We need the piece that joins a take-out robot's beam to the riser on the press. The beam is a steel tube 203.2 mm wide with 6.35 mm walls and 9.5 mm outer corner radii; your piece goes under it. The riser has eight M16 bolts coming up from below: two rows 160 mm apart, four per row at 200 mm. Take the middle of that pattern as datum.

The worst load is about 1.8 kN downwards, 1.67 m along the beam. Of that, 1.1 kN acts 1.12 m to the side, so the beam twists as well as bends. Normal running gives about 1.1 kN in all, up to ten million times; the full load comes only in hard stops. The riser face must end up parallel to the guide rails on top of the beam. Past the pattern on the loaded side, the beam's underside is free for 500 mm. 400 a year.

Ten million load changes make the joint to the tube the problem, more than the bolts. I weld the pad on and make it 200 mm wide, so its long edges lie in the tube's rounded corners, by the side walls. A narrow pad would load the middle of a 6.35 mm wall in bending.

A square end would stop the stiffness abruptly where the moment is highest. So two tails run 240 mm further on the loaded side, tapering from 56 to 18 mm.

The outline is laser-cut from 19.05 mm S235 plate. The eight M16 holes are tapped right through. Three 160 x 110 mm windows between the bolt rows take out about 7.5 kg. After welding, the underside is ground parallel to the rail seats, which leaves 18.6 mm.

CAD program (CadQuery, mm):

```python
"""Mounting pad."""

import cadquery as cq

PLATE = 19.05
WELD_STOCK = 0.45
PAD_L = 660
PAD_W = 200
PAD_T = PLATE - WELD_STOCK
PAD_PITCH = 200
PAD_ACROSS = 160
PAD_WINDOW = (160, 110)
PAD_TAIL, PAD_TAIL_ROOT, PAD_TAIL_TIP = 240, 56, 18  # two tapered tails reach past the riser on the overhung side, and end the welds softly


def make_mounting_pad():
    end, side = PAD_L / 2, PAD_W / 2
    half = [(-end, side), (end + PAD_TAIL, side), (end + PAD_TAIL, side - PAD_TAIL_TIP), (end, side - PAD_TAIL_ROOT)]
    pad = (
        cq.Workplane("XY")
        .polyline([(x, -y) for x, y in half] + half[::-1])
        .close()
        .extrude(-PAD_T)
        .edges("|Z")
        .fillet(8)
    )
    windows = (
        cq.Workplane("XY")
        .rarray(PAD_PITCH, 1, 3, 1)
        .rect(*PAD_WINDOW)
        .extrude(-PAD_T)
        .edges("|Z")
        .fillet(20)
    )
    return (
        pad.cut(windows)
        .faces(">Z")
        .workplane(origin=(0, 0, 0))
        .rarray(PAD_PITCH, PAD_ACROSS, 4, 2)
        .hole(16)
    )


result = make_mounting_pad()
```
